- Clamps a copper strap, and with it a fuse switch, to a horizontal busbar without drilling.
- Datum: the clamp screw's axis, y up, and the bar's front face.
- Bar: 4 to 10 mm thick, 20 or 30 mm high, top edge at y = 12. Bars are at 60 mm centres, so only 30 mm is free between the tallest; the hook must pass there and then drop over the edge.
- Strap: 36 mm wide, 5 mm thick, on the bar's front.
- Screw: M6 x 20, turned from the front, pressing on a pad and spring 4.55 mm high on the strap, with its tip in a cup 1 mm deep in the pad. At 3 Nm it pulls with 3.4 kN.
- A plastic boss, 10.5 mm wide, stands on the strap 24 mm below the screw; the hook must also fit when turned upside down.
- Up to +55 °C; 36,000 a year.

The screw pushes against the strap, so the hook has to reach round it and pull on the bar's back. I bend it as a U from 6 mm S355, with legs 37 mm apart, in a progressive die. The web is tapped M6, one diameter of thread, and the whole is zinc-plated.

Each leg ends in a finger behind the bar. Fingers and the necks above them are 28.5 mm high together, so they pass the 30 mm gap; dropped, they overlap the bar by 16.5 mm. The mouth is 10.5 mm deep for the thickest bar, and the screw draws the hook forward for thinner ones.

The neck over the bar's edge is the weakest place: 12 x 6 mm, 18 mm from the screw's line. Half the pull gives 1,700 x 18 x 6 / (6 x 12²) = 213 MPa in bending and 24 MPa in tension, under the 355 MPa yield.

A notch in the web's upper edge clears the boss when the hook is turned round.

The model, in CadQuery:

```python
"""Busbar hook. The clamp screw's axis is x = y = 0, y is up, and the bar's front face lies at z = -93."""

import cadquery as cq

M6 = 6
BAR_EDGE = 12
BAR_FACE = -93
HOOK_T, HOOK_R, HOOK_IN, HOOK_BACK, HOOK_LOW, HOOK_TIP, HOOK_TOP = 6, 6, 18.5, 12, -17, -4.5, 24
HOOK_LIFT = 7.3
HOOK_GAP = 10.3
CU_W = 36
CU_T = 5
FOOT_FRONT = BAR_FACE + CU_T


def both(side):
    """The whole of a symmetric outline, from its right side."""
    return [(-x, y) for x, y in reversed(side)] + list(side)


def arch(half_width, root, top, radius):
    """A block with its two top edges rounded, as long as the strip is wide."""
    return (
        cq.Workplane("XY", origin=(0, 0, root))
        .box(2 * half_width, 3 * HOOK_TOP, top - root, centered=(True, True, False))
        .edges("|Y and >Z")
        .fillet(radius)
    )


HOOK_WEB, HOOK_FINGER = FOOT_FRONT + HOOK_LIFT, BAR_FACE - HOOK_GAP
HOOK_CHEEK = [(HOOK_LOW, BAR_FACE + 0.2), (BAR_EDGE, BAR_FACE + 0.2), (BAR_EDGE, HOOK_FINGER), (HOOK_TIP + 1.5, HOOK_FINGER), (HOOK_TIP, HOOK_FINGER - 1.5),
              (HOOK_TIP, HOOK_FINGER - 8), (3, HOOK_FINGER - HOOK_BACK), (HOOK_TOP - 5, HOOK_FINGER - HOOK_BACK), (HOOK_TOP, HOOK_FINGER - 5)]
HOOK_NOTCH = both([(6, -HOOK_LOW + 1), (8, HOOK_TOP)])  # clears the boss at the strap's foot when the hook is turned round


def make_busbar_hook():
    """Straddles the strap and hangs over the bar's top edge; at 3 Nm its screw draws the fingers against the bar with 3.4 kN."""
    root = HOOK_FINGER - HOOK_BACK
    strip = arch(HOOK_IN + HOOK_T, root, HOOK_WEB + HOOK_T, HOOK_R + HOOK_T).cut(
        arch(HOOK_IN, root, HOOK_WEB, HOOK_R)
    )
    cheeks = (
        cq.Workplane("YZ")
        .polyline([(HOOK_LOW, 0), *HOOK_CHEEK, (HOOK_TOP, 0)])
        .close()
        .extrude(CU_W, both=True)
    )
    web = cq.Workplane("XY", origin=(0, 0, HOOK_WEB))
    notch = web.polyline(HOOK_NOTCH).close().extrude(HOOK_T)
    screw_hole = web.circle(M6 / 2).extrude(HOOK_T)
    return strip.intersect(cheeks).cut(notch).cut(screw_hole)


result = make_busbar_hook()
```
